This housing keeps a geared motor and the control board of a pool robot dry at 3 m depth. Datum: the centre of the joint face; u across, v up.
- Lid: its plug is 67.5 x 163.5 mm with 11.75 mm corners, enters 6 mm and tapers 0.6°. A 3 mm O-ring round it needs 20% squeeze.
- 3.5 mm tapping screws at (±41.5, 0), (±41.5, ±54), (0, ±89.5).
- The contents fill 66 x 162 mm down to 31 mm, and reach 78 mm deep.
- Heat pads, 130 x 36 mm, press on both long inner walls, 34 mm from the centre at the joint and leaning in 0.6°.
- Far end: six M16 sockets at u ±14.5, v 9, −24, −57. Their 9 mm of thread also takes a 1.2 mm seal and a 2.8 mm nut.
- Room: 100 x 195 x 90 mm.
- 30 kPa outside; chlorinated water at 35 °C.
- 2,000 a year.

Glass-filled PBT takes up little water and stays stiff when warm, so the seal's gap holds its size. Injection moulding gives the deep box, O-ring seat and screw bosses in one shot, and its 0.6° draft is the lean that the heat pads expect.

The long walls are the weak panels. At 30 kPa, a 3 mm wall spanning 82 mm sees about 0.5 × 0.03 × 82² / 3² = 11 MPa. The end is 4 mm thick: with seal and nut it uses 8 of the sockets' 9 mm of thread. The case is 86 mm deep overall and leaves 4 mm behind the motor.

At the mouth the wall steps outward round a 4 mm deep recess. It leaves 2.4 mm beside the lid's plug, which squeezes the 3 mm ring by 20%, and a bevel leads the ring in. The screws stand outside the seal, in ribbed bosses under a 12.5 mm flange. The socket holes are drilled after moulding, so no weld lines run across their sealing faces.

The part in CadQuery (millimetres):

```python
"""Master case. The joint face lies at z = 0 with its centre at (0, 46), so y is v + 46; the box reaches down to z = -86."""

from math import radians, tan
import cadquery as cq

CORE_DRAFT = 0.6
CORNER_R, ROOT_R = 1.3, 0.8  # outside, where the wall steps out to the flange, and round the floor of the O-ring's recess
PILOT = {3.5: 2.8}
RING_GAP = 2.4
RING_DEPTH = 4
SPIGOT_PLAY = 0.25
UNIT_WALL = 3
UNIT_FLOOR = 4
SOCKET_HOLE = 16.5
ROOM_W, ROOM_H, ROOM_R, ROOM_MID, CASE_DEPTH, CASE_FLANGE, CASE_CORNER = 68, 164, 12, 46, 86, 12.5, 2
CASE_SCREWS = [(side * (ROOM_W / 2 + 7.5), ROOM_MID + v) for side in (-1, 1) for v in (-54, 0, 54)] + [(0, ROOM_MID + side * (ROOM_H / 2 + 7.5)) for side in (-1, 1)]
PORTS = {name: (side * 14.5, v) for name, side, v in (("J1", 1, 55), ("J6", -1, 55), ("J4", 1, 22), ("J7", -1, 22), ("J3", 1, -11), ("J2", -1, -11))}  # the master case's sockets


def slope(angle):
    return tan(radians(angle))


def post(d, start, end, at):
    """A boss or core pin down along z: d across at start, narrowing by the draft toward end."""
    length = start - end
    return cq.Workplane(obj=cq.Solid.makeCone(d / 2, d / 2 - length * slope(CORE_DRAFT), length, cq.Vector(*at, start), cq.Vector(0, 0, -1)))


def pilot(screw, mouth, floor, at):
    """The core hole for a tapping screw, of its nominal size 5 mm in."""
    return post(PILOT[screw] + 0.1, mouth, floor, at)


def block(w, h, start, end, at=(0, 0), r=0, draft=CORE_DRAFT):
    """A pad, rib or pocket along z: w by h at start, with corner radius r, narrowing by the draft toward end."""
    less = abs(end - start) * slope(draft)
    near = cq.Sketch().rect(w, h)
    far = cq.Sketch().rect(w - 2 * less, h - 2 * less)
    if r:
        near = near.vertices().fillet(r)
        far = far.vertices().fillet(r - less)
    return (
        cq.Workplane("XY", origin=(*at, start))
        .placeSketch(near, far.moved(cq.Location(cq.Vector(0, 0, end - start))))
        .loft(ruled=True)
    )


def room(out, start, end, draft=CORE_DRAFT):
    """The drive case's rounded outline, out from its room."""
    return block(ROOM_W + 2 * out, ROOM_H + 2 * out, start, end, (0, ROOM_MID), ROOM_R + out, draft)


def roots(out, z):
    """The edges along which the wall, out from the room, stands on the flat face at height z."""
    x, y = ROOM_W / 2 + out + 0.5, ROOM_H / 2 + out + 0.5
    return cq.selectors.BoxSelector((-x, ROOM_MID - y, z - 0.1), (x, ROOM_MID + y, z + 0.1), boundingbox=True)


def case_moulding():
    collar, step = RING_GAP + UNIT_WALL - 0.4, -RING_DEPTH - 2.6
    case = (
        room(CASE_FLANGE, 0, -UNIT_WALL)
        .union(room(collar, -UNIT_WALL, step))
        .union(room(UNIT_WALL, 0, -CASE_DEPTH).faces("<Z").edges().fillet(CASE_CORNER + UNIT_WALL))
    )
    case = case.edges(roots(collar, -UNIT_WALL)).fillet(CORNER_R)
    case = case.edges(roots(UNIT_WALL, step)).fillet(CORNER_R)

    for u, v in CASE_SCREWS:
        case = case.union(post(7.8, -UNIT_WALL, -15, (u, v)))
        if u:
            rib = block(5, 2, -UNIT_WALL, -14, (u * 0.91, v))
        else:
            rib = block(2, 5, -UNIT_WALL, -14, (0, ROOM_MID + (v - ROOM_MID) * 0.958))
        case = case.union(rib)

    for out, floor, r in ((0, UNIT_FLOOR - CASE_DEPTH, CASE_CORNER), (RING_GAP - SPIGOT_PLAY, -RING_DEPTH, ROOT_R)):
        case = case.cut(room(out, 0, floor).faces("<Z").edges().fillet(r))
    case = case.cut(room(RING_GAP - SPIGOT_PLAY + 0.45, 0, -1.2, 30))
    for at in CASE_SCREWS:
        case = case.cut(pilot(3.5, 0, -12.5, at))
    return case


sockets = (
    cq.Workplane("XY", origin=(0, 0, -CASE_DEPTH - 1))
    .pushPoints(list(PORTS.values()))
    .circle(SOCKET_HOLE / 2)
    .extrude(7)
)

result = case_moulding().cut(sockets)
```
